This piece turns the line of a robot arm through 90°, from the elbow joint into the forearm. The datum is the centre of the joint's seam, with z pointing away from the joint.

- Joint side, at z = 0, facing −z: a Ø104 socket, 16.5 deep, with a Ø115 rim.
- Forearm side, centred at x = 76.5, z = 52, facing +x: a Ø81 socket, 16.5 deep, with a Ø92 rim.
- Each socket has twelve M4 radial screws 10 mm from its rim, the first 15° from a dowel, and two Ø4 dowels. These point to +x and −y at the joint, to +z and −y at the forearm.
- Peak moment 217 N m about z: it twists the joint seam and bends the forearm seam.
- Cables with finished plugs pass through; keep Ø60 open.
- It shows, and people touch it: no sharp edges.
- Yearly need: 400, with little money for tools.

The passage has to bend with the part, which no drill or boring bar can follow. A sand casting round a bent core gives the outside and the passage together, and its pattern is affordable at 400 a year. The material is A356.

Both ends are spigots 16 mm long, Ø103.9 and Ø80.9, turned after casting. Their bores are Ø91 and Ø68, so plugs pass easily. The worst M4 at the forearm seam carries 4 × 217 / (12 × 0.081) = 890 N.

Between the seams the skin is one smooth loft from Ø115 to Ø92. The wall is 8 to 11 mm at the throat, which a push along z on the forearm stresses most, and 4.5 to 6 mm round the heel. The flanks change from 8 mm near the seams to 4.5 mm in the middle. The moment about z stresses them most, but even a plain Ø110 tube with a 4.5 mm wall would see only 217,000 / 37,800 = 6 MPa, which A356 bears easily. Tapped holes for the screws and stepped holes for the dowels are drilled in a jig.

Left as turned and bored, the outer rims of both shoulders and both ends of each bore would be sharp, where people touch the part and cables pass. So the Ø115 rim has a chamfer of 1 mm, and the Ø92 rim and the ends of the bores 0.3 mm.

CAD program (CadQuery, mm):

```python
"""Elbow."""

import cadquery as cq

ELBOW_RISE = 52  # the forearm's axis beyond the joint's seam
SPIGOT_SLIP = 0.1  # off the spigots between the links, H8/f8
RUNNING_GAP = 0.5  # by which a spigot is shorter than its socket
SEAM_EDGE = 1  # chamfer on the spigots' ends, and on the rim at the joint
EDGE = 0.3  # broken edge, on the rim at the forearm and the ends of the bores
BAND_LIP = 1  # keeps a band in its groove
SUNK_BELOW = 0.25  # countersunk heads and dowels under the floor of the band's groove
SEAM_DOWEL = 4
SEAM_DOWEL_ANGLES = (0, 90)
DOWEL_GRIP, DOWEL_VENT = 0.03, 2.5  # a seam's dowels are pressed into the spigot, down to a step over a vent


class Seam:
    """A spigot in a socket, clocked by two radial dowels and held by radial countersunk screws. Flange sealant closes the shoulder, a black band the screws."""

    def __init__(self, d, rim, band, groove, spigot, bore, screw, screws, dowel_length=8):
        self.d = d
        self.spigot = spigot
        self.bore = bore  # inside the spigot
        self.screw = screw
        self.screws = screws
        self.screws_at = rim + band / 2  # rim: from the seam to the band
        self.spigot_length = rim + band + BAND_LIP - RUNNING_GAP
        heads_r = d / 2 - groove - SUNK_BELOW
        self.dowel_depth = spigot / 2 - heads_r + dowel_length  # in the spigot


MEDIUM_SEAM = Seam(d=115, rim=4.5, band=11, groove=1.5, spigot=104, bore=91, screw=4, screws=12)
FOREARM_SEAM = Seam(d=92, rim=4.5, band=11, groove=1.5, spigot=81, bore=68, screw=4, screws=12)
ELBOW_SHOULDER = 76.5
ELBOW_SKIN = [(57.7, 1.2, -56.5, 22, 114.5), (58.5, 2.6, -48, 50, 113), (60, 4, -28, 77, 110), (63, 5.2, 2, 93, 105), (68, 5.8, 38, 98.5, 97)]
ELBOW_WALLS = [(11, 6, 8), (9, 4.5, 5.5), (8, 4.5, 4.5), (8, 4.5, 5.5), (10, 5.5, 8)]  # at throat, heel and flanks
ROUNDNESS = 1e-4  # keeps the long axis of a round loft section in its plane of symmetry


def drill(body, s, d, depth, angles):
    """Radial holes from the outside of a spigot that points up from z = 0."""
    hole = cq.Workplane("YZ", origin=(s.spigot / 2, 0, s.screws_at)).circle(d / 2).extrude(-depth)
    for angle in angles:
        body = body.cut(hole.rotate((0, 0, 0), (0, 0, 1), angle))
    return body


def seam_spigot(s):
    """The spigot of a seam that lies on z = 0, pointing up."""
    body = (
        cq.Workplane("XY")
        .circle((s.spigot - SPIGOT_SLIP) / 2)
        .circle(s.bore / 2)
        .extrude(s.spigot_length)
        .faces(">Z")
        .edges(cq.selectors.RadiusNthSelector(-1))
        .chamfer(SEAM_EDGE)
        .edges(cq.selectors.RadiusNthSelector(0))  # the bore widens at both ends, which breaks its edges
        .chamfer(EDGE)
    )
    through = (s.spigot - s.bore) / 2 + 1
    body = drill(body, s, s.screw, through, [360 * (k + 0.5) / s.screws for k in range(s.screws)])
    body = drill(body, s, SEAM_DOWEL - DOWEL_GRIP, s.dowel_depth, SEAM_DOWEL_ANGLES)
    body = drill(body, s, SEAM_DOWEL - 0.2, s.dowel_depth + 0.5, SEAM_DOWEL_ANGLES)
    return drill(body, s, DOWEL_VENT, through, SEAM_DOWEL_ANGLES)


def shoulder_chamfer(s, edge):
    """What the chamfer takes off the shoulder round a spigot."""
    r = s.d / 2
    return (
        cq.Workplane("XZ")
        .polyline([(r - edge - 1, 1), (r + 1, -edge - 1), (r + 1, 1)])
        .close()
        .revolve(360, (0, 0, 0), (0, 1, 0))
    )


ELBOW_INLET = cq.Plane(origin=(0, 0, 0), xDir=(1, 0, 0), normal=(0, 0, -1))  # the seams, with z along their spigots
ELBOW_OUTLET = cq.Plane(origin=(ELBOW_SHOULDER, 0, ELBOW_RISE), xDir=(0, 0, 1), normal=(1, 0, 0))


def elbow_body(rows, first, last):
    """A loft round the bend, from a circle of diameter first to one of diameter last."""
    rows = [(first / 2, 0, -first / 2, 0, first), *rows, (ELBOW_SHOULDER, ELBOW_RISE - last / 2, ELBOW_SHOULDER, ELBOW_RISE + last / 2, last)]
    wires = []
    for x0, z0, x1, z1, wide in rows:
        throat, heel = cq.Vector(x0, 0, z0), cq.Vector(x1, 0, z1)
        across = throat - heel
        wires.append(
            cq.Wire.makeEllipse(
                across.Length / 2 + ROUNDNESS,
                wide / 2,
                (throat + heel) * 0.5,
                across.cross(cq.Vector(0, 1, 0)),
                across,
            )
        )
    return cq.Workplane(obj=cq.Solid.makeLoft(wires))


def elbow_room():
    rows = []
    for (x0, z0, x1, z1, wide), (at_throat, at_heel, at_flank) in zip(ELBOW_SKIN, ELBOW_WALLS):
        across = cq.Vector(x1 - x0, z1 - z0).normalized()
        throat, heel = cq.Vector(x0, z0) + across * at_throat, cq.Vector(x1, z1) - across * at_heel
        rows.append((throat.x, throat.y, heel.x, heel.y, min(wide - 2 * at_flank, (heel - throat).Length)))
    return elbow_body(rows, MEDIUM_SEAM.bore + 1, FOREARM_SEAM.bore + 1)


part = elbow_body(ELBOW_SKIN, MEDIUM_SEAM.d, FOREARM_SEAM.d).cut(elbow_room())
for s, plane, edge in ((MEDIUM_SEAM, ELBOW_INLET, SEAM_EDGE), (FOREARM_SEAM, ELBOW_OUTLET, EDGE)):
    # spigot, and the chamfer of its shoulder
    part = part.union(seam_spigot(s).val().moved(plane.location))
    part = part.cut(shoulder_chamfer(s, edge).val().moved(plane.location))

result = part
```
